- Holds a status lamp's circuit board upright behind its lens in a robot's nose.
- Datum: the deck's top face, and the plane of the bracket's front face.
- Board: 190 × 40 mm, on two spacers 10 mm long with M3 studs of 6 mm, 110 apart and 38 above the deck.
- Deck: two M4 threads, 80 apart, 17 behind the front face. They take M4 × 8 screws.
- Room: 32 mm behind the front face, and no higher than the board's top edge, 58 up.
- Plugging in the lead may push with 50 N. Vibration from rough floors.
- Indoors, some damp. 800 a year.

An angle with one bend does this: laser-cut DC01 sheet, 3 mm thick, zinc plated against damp.

The thickness suits both joints. It leaves 5 mm of the M4 screws for the deck, and it gives the M3 studs six turns of thread, so the board needs no nuts behind it.

The bracket is 126 mm wide, 8 mm past each stud, and the board overhangs at both ends. The foot is 30 mm long and the upright 50 mm high, with an inner bend radius of 3 mm. A 50 N push at the board's top edge, where the lead plugs in, makes at most 2.9 N·m at the bend, about 15 MPa, so the board stays where the lens needs it. The bracket is symmetrical about its middle, so the same piece serves both lamps.

The model, in OpenSCAD:

```openscad
// Lamp bracket.

$fn = 96;

PLATE_T = 8;
CASTOR_H = 100;
SHELF_Z = CASTOR_H + PLATE_T;
DECK_T = 6;
DECK_Z = SHELF_Z + DECK_T;
LAMP_BOARD_Z = 152;
LAMP_BOARD_HOLES = 110;
BRACKET_T = 3;
BRACKET_FOOT = 30;
BRACKET_SCREW = 19;
CLEAR_4 = 4.5;  // clearance hole
LAMP_FOOT_HOLES = 80;
eps = 0.1;

function arc(r, from, to, about, steps = 24) =
    [for (k = [0:steps]) let (a = from + (to - from) * k / steps)
        about + r * [cos(a), sin(a)]];

// The section of a bent piece, its outer corner at the origin.
module bent(foot, height, t) {
    centre = [-2 * t, 2 * t];
    polygon(concat(
        [[-foot, 0]],
        arc(2 * t, -90, 0, centre),
        [[0, height], [-t, height]],
        arc(t, 0, -90, centre),
        [[-foot, t]]
    ));
}

difference() {
    rotate([90, 0, 0])
        linear_extrude(LAMP_BOARD_HOLES + 16, center = true)
            bent(BRACKET_FOOT, LAMP_BOARD_Z - DECK_Z + 12, BRACKET_T);

    for (s = [-1, 1]) {
        translate([-BRACKET_SCREW + 2, s * LAMP_FOOT_HOLES / 2, -eps])
            cylinder(d = CLEAR_4, h = BRACKET_T + 2 * eps);

        translate([-BRACKET_T - eps, s * LAMP_BOARD_HOLES / 2, LAMP_BOARD_Z - DECK_Z])
            rotate([0, 90, 0])
                cylinder(d = 3, h = BRACKET_T + 2 * eps);
    }
}
```
